When a lineman swings a fuse carrier shut from the ground, its top can wander sideways, and this guide keeps it near the line of the contact. It is held on the upper face of a bracket 38 mm wide by three 5 mm rivets in a row, 11.5 mm apart; from the middle rivet, the carrier's cap, 25 mm in diameter there, comes to rest 64 mm farther out from the insulator, and the carrier's nose stops 4 mm below the bracket's upper face. Allow for 150 N sideways from the hook stick, salt fog, and 50,000 pieces a year.

The guide has to flank the cap on both sides without touching it when closed. It is a flat fork of 2.5 mm DC01, stamped, bent in the die and zinc plated.

Its prongs are 52 mm apart beside the cap, which leaves about 13 mm a side. So the fork only limits the error, and the contact does the final centring. Toward the rivets the opening narrows to a rounded floor. The plate lies flat on the bracket, so the nose passes below it with the full 4 mm.

A sideways push of 150 N turns the fork about its rivets. The outer two, 23 mm apart, share it at 150 x 64 / 23 = 417 N each. The prongs take the push edgewise and widen from 10 mm near the cap toward their root; 17 mm in from the cap's axis, where they are 15.7 mm wide, the stress is about 25 MPa.

Level with the cap's axis the ends are bent 65 degrees upward as horns, which spread outward by 10 mm each.

The model, in FreeCAD:

```python
"""Fork. In service +x is up and +z points out from the insulator.

The face on the bracket is x = 0; the middle rivet is at y = 0, z = RIVET_Z, not at the origin.
"""

from math import cos, radians, sin, tan

import FreeCAD as App
import Part
from FreeCAD import Vector

SADDLE_L = 118
LEAF_T = 0.8
GROOVE_Z = 76
GROOVE_R = 6
FORK_T, FORK_BEND, HORN_L, HORN_LEAN = 2.5, 127, 25, 65
RIVET_PITCH = 11.5
RIVET_HOLE = 5.1
ANVIL_D = 14
RIVET_Z = GROOVE_Z - GROOVE_R + LEAF_T - 0.1 - ANVIL_D / 2
XZ = App.Rotation(Vector(1, 0, 0), 90)
YZ = App.Rotation(Vector(1, 1, 1), 120)


def polar(start, length, angle):
    return start[0] + length * cos(radians(angle)), start[1] + length * sin(radians(angle))


def both_sides(half):
    return [(-p[0], *p[1:]) for p in reversed(half)] + half


def outline(points):
    """A face in XY with corners (x, y) or (x, y, radius)."""
    corners = []
    for before, (x, y, *radius), after in zip(points[-1:] + points[:-1], points, points[1:] + points[:1]):
        corner = Vector(x, y, 0)
        come = (corner - Vector(before[0], before[1], 0)).normalize()
        go = (Vector(after[0], after[1], 0) - corner).normalize()
        r = sum(radius)
        half_turn = come.getAngle(go) / 2
        cut = r * tan(half_turn)
        middle = corner + (go - come).normalize() * (r / cos(half_turn) - r)
        corners.append((corner - come * cut, middle, corner + go * cut, r))
    edges = []
    for i, (start, middle, end, r) in enumerate(corners):
        edges.append(Part.LineSegment(corners[i - 1][2], start).toShape())
        if r:
            edges.append(Part.Arc(start, middle, end).toShape())
    return Part.Face(Part.Wire(edges))


def extruded(points, height, placement):
    """The outline, extruded along the normal of its placement."""
    solid = outline(points).extrude(Vector(0, 0, height))
    return solid.transformed(placement.toMatrix())


bend = (0, FORK_BEND)
tip = polar(bend, 6, 90 - HORN_LEAN)  # the horns go on from here
horns = App.Placement(Vector(0, 0, FORK_BEND), App.Rotation(Vector(0, 1, 0), HORN_LEAN) * YZ)
outer, inner, neck = 36, 26, FORK_BEND - 6

# The bent strip: the metal lies FORK_T inside the bend
strip = extruded(
    [
        (0, RIVET_Z - 8),
        (*bend, 8),
        tip,
        polar(tip, FORK_T, -HORN_LEAN),
        (FORK_T, FORK_BEND - FORK_T * tan(radians(HORN_LEAN / 2)), 8 - FORK_T),
        (FORK_T, RIVET_Z - 8),
    ],
    SADDLE_L,
    App.Placement(Vector(0, SADDLE_L / 2, 0), XZ),
)
front = extruded(
    both_sides([
        (15, RIVET_Z - 8, 2),
        (39, 96, 3),
        (outer, neck),
        (outer, tip[1] + 1),
        (inner, tip[1] + 1),
        (inner, neck),
        (12, 86, 16),
    ]),
    HORN_L,
    App.Placement(Vector(-1, 0, 0), YZ),
)
part = strip.common(front)

horn = [(inner, 6), (outer, 6), (outer + 10, HORN_L, 4), (inner + 10, HORN_L, 4)]
mirrored = [(-x, *rest) for x, *rest in horn]
part = part.multiFuse([extruded(points, FORK_T, horns) for points in (horn, mirrored)]).removeSplitter()

for y in (-RIVET_PITCH, 0, RIVET_PITCH):
    part = part.cut(Part.makeCylinder(RIVET_HOLE / 2, FORK_T + 2, Vector(-1, y, RIVET_Z), Vector(1, 0, 0)))

result = part
Part.show(result)
```
